- Lower half of a drone's motor housing: carries and cools the speed controller, and clamps the arm's tube with the upper half.
- Datum: rotor axis and the tube's axis; x outward, z up. The halves part at z = 0 with a gasket squeezed to 0.8 mm. The upper half's rim is 70 mm round, with a nose to x = 49.
- Tube: 30 mm, ending at x = −38. Clamp screws (M3) come from above at x = −71 and −64.5, y = ±20.
- Two M3 screws go up into the upper half at x = 40, y = ±14.8.
- Controller: 42 x 34 mm, x = −19 to 23, potted in. About 600 W passes through; allow 20 W of heat.
- Lamp lens in the nose: 24 x 9 mm.
- On four of the six, a nozzle hangs below from two M3 screws at x = ±15.
- Peak rotor thrust 117 N. Mist and rinsing.
- 18,000 a year.

Twenty watts in a sealed box must leave through the wall, so the cover is metal and the controller is potted straight onto its floor. Thirteen fins, 4 mm deep at 5 mm pitch, stand under it in the rotor's wash. At 18,000 a year, die casting in A380 gives dish, fins and clamp in one shot.

The dish has 2.5 mm walls and follows the upper half's rim, nose included, so the gasket has an even land. Half a clamp with a 3 mm wall and four ribs grips the tube over 37 mm. Its ears are tapped M3 for the screws from above. The nose has plain 3.2 mm holes.

Two pads, level with the fins' tips, give the nozzle a flat seat. Their tapped holes go right through, but the potted controller covers both from inside.

The lens window is open at the parting face. The side walls have draft for the die. The inside corners, though, are drawn sharp, where the metal can tear as it shrinks and the die's edges wear fast. Before the die is cut they need radii of 1 mm, or 0.5 mm between the clamp's ribs; only the lens window's corners stay sharp, to suit the lens, and the open corner at x = −38, where a radius would lift the tube's square end off its seat.

CAD program (build123d, mm):

```python
"""Controller cover."""

import functools
import math
from build123d import *

DRAFT = 1
CORE_DRAFT = 0.55
DIE_DRAFT = 3
RIB_TIP = 1.2
OUTER_D = 30
HOUSING_D = 69
HOUSING_WALL = 2.5
ESC_BOTTOM = -15
FIN_BOTTOM = -19
SLIT = 0.4
HOUSING_NOSE, NOSE_HALF, NECK_HALF, CLAMP_BACK, TUBE_END, CLAMP_D = 49, 17, 22, -75, -38, 36
CLAMP_SCREW_X = (-71, -64.5)
CLAMP_SCREW_Y = 20
CLAMP_BOSS = -9
CLAMP_FINS = (-57, -53, -49, -45)
FIN_PITCH = 5
RIM_SCREWS = [(40, -14.8), (40, 14.8)]
LAMP_W, LAMP_H, NOZZLE_SCREW_X = 24, 9, 15


def tan(degrees):
    return math.tan(math.radians(degrees))


CLAMP_SCREWS = [(x, side * CLAMP_SCREW_Y) for x in CLAMP_SCREW_X for side in (-1, 1)]
ALONG_X = Plane.YZ


def rectangle(x0, x1, y0, y1):
    return [(x0, y0), (x1, y0), (x1, y1), (x0, y1)]


def mirrored(half):
    """A closed outline from its +x half, listed from the bottom up."""
    return [*half, *((-x, y) for x, y in reversed(half))]


def inset(points, by):
    """An anticlockwise outline with every side moved inward."""
    moved = []
    for a, b, c in zip(points[-1:] + points[:-1], points, points[1:] + points[:1]):
        u, v = (Vector(b) - Vector(a)).normalized(), (Vector(c) - Vector(b)).normalized()
        way = (u + v) * (by / (1 + u.dot(v)))
        moved.append((b[0] - way.Y, b[1] + way.X))
    return moved


def stack(*levels, on=Plane.XY):
    """A loft of flat facets through (outline, height) levels whose sides are parallel."""
    rings = [[on.from_local_coords((x, y, z)) for x, y in points] for points, z in levels]
    sides = [(low[k - 1], low[k], high[k], high[k - 1]) for low, high in zip(rings, rings[1:]) for k in range(len(low))]
    return Solid(Shell([Face(Wire.make_polygon(corners)) for corners in (rings[0], rings[-1], *sides)]))


def drafted(points, z0, z1, draft=DRAFT, on=Plane.XY):
    """A prism that narrows from z0 toward z1."""
    return stack((points, z0), (inset(points, abs(z1 - z0) * tan(draft)), z1), on=on)


def pulled(sketch, height, angle=DRAFT):
    """A sketch on the XY plane, extruded with draft."""
    prism = Solid.extrude(sketch.face(), (0, 0, height))
    walls = [face for face in prism.faces() if abs(face.normal_at().Z) < 0.5]
    return prism.draft(walls, Plane.XY, angle if height > 0 else -angle)


def turned(profile, on=Plane.XY):
    """A solid of revolution from (diameter, height) points."""
    outline = Wire.make_polygon([on.from_local_coords((d / 2, 0, z)) for d, z in profile])
    return Solid.revolve(Face(outline), 360, Axis(on.origin, on.z_dir))


def peg(d, z0, z1, at=(0, 0), draft=0, on=Plane.XY):
    """A round boss or hole, d across at z0, that narrows toward z1."""
    plane = Plane(on.from_local_coords((*at, 0)), on.x_dir, on.z_dir)
    return turned([(0, z0), (d, z0), (d - 2 * abs(z1 - z0) * tan(draft), z1), (0, z1)], plane)


def rib(a, b, tip, root, thick=RIB_TIP, draft=CORE_DRAFT):
    """An upright rib from a to b that thickens from its tip to its root."""
    run = Vector(b) - Vector(a)
    return drafted(rectangle(0, run.length, -thick / 2, thick / 2), tip, root, -draft, Plane(Vector(a), run, (0, 0, 1)))


def housing_nose():
    return [(TUBE_END - 2, -NECK_HALF), (10, -NECK_HALF - 5), (HOUSING_NOSE, -NOSE_HALF), (HOUSING_NOSE, NOSE_HALF), (10, NECK_HALF + 5), (TUBE_END - 2, NECK_HALF)]


def housing_half(height, ear):
    """Half of the drive's housing, above the slit: a round dish, the lamp's nose, and the finned half of the tube clamp."""
    nose = housing_nose()
    with BuildPart() as half:
        add(turned([(0, CLAMP_BACK), (CLAMP_D - 3, CLAMP_BACK), (CLAMP_D, CLAMP_BACK + 1.5), (CLAMP_D, TUBE_END + 1), (OUTER_D - 4, TUBE_END + 4), (0, TUBE_END + 4)], ALONG_X))
        add(drafted(rectangle(CLAMP_BACK, 0, -CLAMP_D, CLAMP_D), SLIT, CLAMP_D, DIE_DRAFT), mode=Mode.INTERSECT)
        add([peg(HOUSING_D + 1, SLIT, height, draft=2), drafted(nose, SLIT, height - 1, DIE_DRAFT)])
        with BuildSketch(mode=Mode.PRIVATE) as ears:
            RectangleRounded(CLAMP_SCREW_X[1] - CLAMP_SCREW_X[0] + 7, 2 * CLAMP_SCREW_Y + 7.6, 3.4)
        add(Pos(sum(CLAMP_SCREW_X) / 2, 0, SLIT) * pulled(ears, ear - SLIT, DIE_DRAFT))
        add([rib((x, -NECK_HALF), (x, NECK_HALF), 11, SLIT, 1.5, 2) for x in CLAMP_FINS])
        add([peg(HOUSING_D + 1 - 2 * HOUSING_WALL, 0, height - HOUSING_WALL, draft=DIE_DRAFT),
             drafted(inset(nose, HOUSING_WALL), 0, height - 1 - HOUSING_WALL, DIE_DRAFT)], mode=Mode.SUBTRACT)
        add([peg(6, SLIT, height - 2, at, -DIE_DRAFT) for at in RIM_SCREWS])
        add(turned([(0, CLAMP_BACK), (OUTER_D, CLAMP_BACK), (OUTER_D, TUBE_END), (OUTER_D - 9, TUBE_END + 3), (0, TUBE_END + 3)], ALONG_X), mode=Mode.SUBTRACT)
    return half.part


def lamp_outline():
    return mirrored([(LAMP_W / 2 - 1, -SLIT - LAMP_H), (LAMP_W / 2, -SLIT)])


def lamp_window():
    return drafted(lamp_outline(), HOUSING_NOSE - 5, HOUSING_NOSE + 1, 0, ALONG_X)


@functools.cache
def cast_controller_cover():
    with BuildPart() as cover:
        add(housing_half(-ESC_BOTTOM, -CLAMP_BOSS).mirror(Plane.XY))
        for x in range(-6 * FIN_PITCH, 7 * FIN_PITCH, FIN_PITCH):
            reach = math.sqrt((HOUSING_D / 2 - 2) ** 2 - x ** 2)
            add(rib((x, -reach), (x, reach), FIN_BOTTOM, ESC_BOTTOM, 1.5, DIE_DRAFT))
        add([rib((x, -4), (x, 4), FIN_BOTTOM, ESC_BOTTOM, 2 * FIN_PITCH, DIE_DRAFT) for x in (-NOZZLE_SCREW_X, NOZZLE_SCREW_X)])
        add(lamp_window(), mode=Mode.SUBTRACT)
    return cover.part


with BuildPart() as cover:
    add(cast_controller_cover())
    with Locations(*CLAMP_SCREWS, (-NOZZLE_SCREW_X, 0), (NOZZLE_SCREW_X, 0)):
        Hole(1.5)
    with Locations(RIM_SCREWS):
        Hole(1.6)

result = cover.part
```
